We need a swinging flag for the end stop of a robot's base axis; 300 a year. A dog passes over it, tips it to one side and is stopped by it. When the dog returns, it must tip the flag back freely.

Take the pivot's centre as datum. The pivot is a fixed Ø16 pin between two cheeks 66 mm apart, and a wave washer (0.5 mm thick, 1.3 free) shares that gap. At 30° to either side a Ø60 buffer waits, centred 52 mm along the flag, its face 15 mm from the flag's midline. The dog is a steel block with its lower edge 74 mm above the pivot, rounded to 8 mm, and it covers 59 mm of the gap's width. It pushes with 26 kN horizontally, 81 mm along the flag. Other parts pass overhead at 132 mm. Expect coolant and chips.

A plain bar with round ends does all of this. The buffers set its thickness at 30 mm. It stands 126 mm above the pivot, 6 mm under whatever passes. When it leans 30° its top is still 111 × cos 30° + 15 = 111 mm up, 37 mm above the dog's lower edge, so the returning dog always catches it and tips it back.

The push on the leaning flank is 26 / cos 30° = 30 kN. Bending is greatest over the buffer: 30 kN × 29 mm is about 870 Nm. On a section 65.3 × 30 mm that gives about 90 MPa, which ductile iron carries easily.

I have it sand-cast to its outline, then faced on both sides to 65.3 mm, which leaves 0.7 mm for the spring washer. The hole is reamed to 16.1 mm so that the flag turns freely on the pin.

The model, in FreeCAD:

```python
"""Stop flag. The pivot's axis is Z, with one side face at z = 0; up, as the flag stands in use, is +Y."""

import FreeCAD as App
import Part
from FreeCAD import Vector

FLAG_HIGH = 126
FLAG_WIDE = 65.3
FLAG_THICK = 30
FLAG_PIN = 16


def flag_outline():
    """Two circles and the tangents that join them."""
    r = FLAG_THICK / 2
    top = FLAG_HIGH - r
    edges = [
        Part.Arc(Vector(-r, 0, 0), Vector(0, -r, 0), Vector(r, 0, 0)).toShape(),
        Part.LineSegment(Vector(r, 0, 0), Vector(r, top, 0)).toShape(),
        Part.Arc(Vector(r, top, 0), Vector(0, FLAG_HIGH, 0), Vector(-r, top, 0)).toShape(),
        Part.LineSegment(Vector(-r, top, 0), Vector(-r, 0, 0)).toShape(),
    ]
    return Part.Face(Part.Wire(edges))


flag = flag_outline().extrude(Vector(0, 0, FLAG_WIDE))

# pin hole
pin_hole = Part.makeCylinder((FLAG_PIN + 0.1) / 2, FLAG_WIDE + 2, Vector(0, 0, -1))
flag = flag.cut(pin_hole)

result = flag
Part.show(result)
```
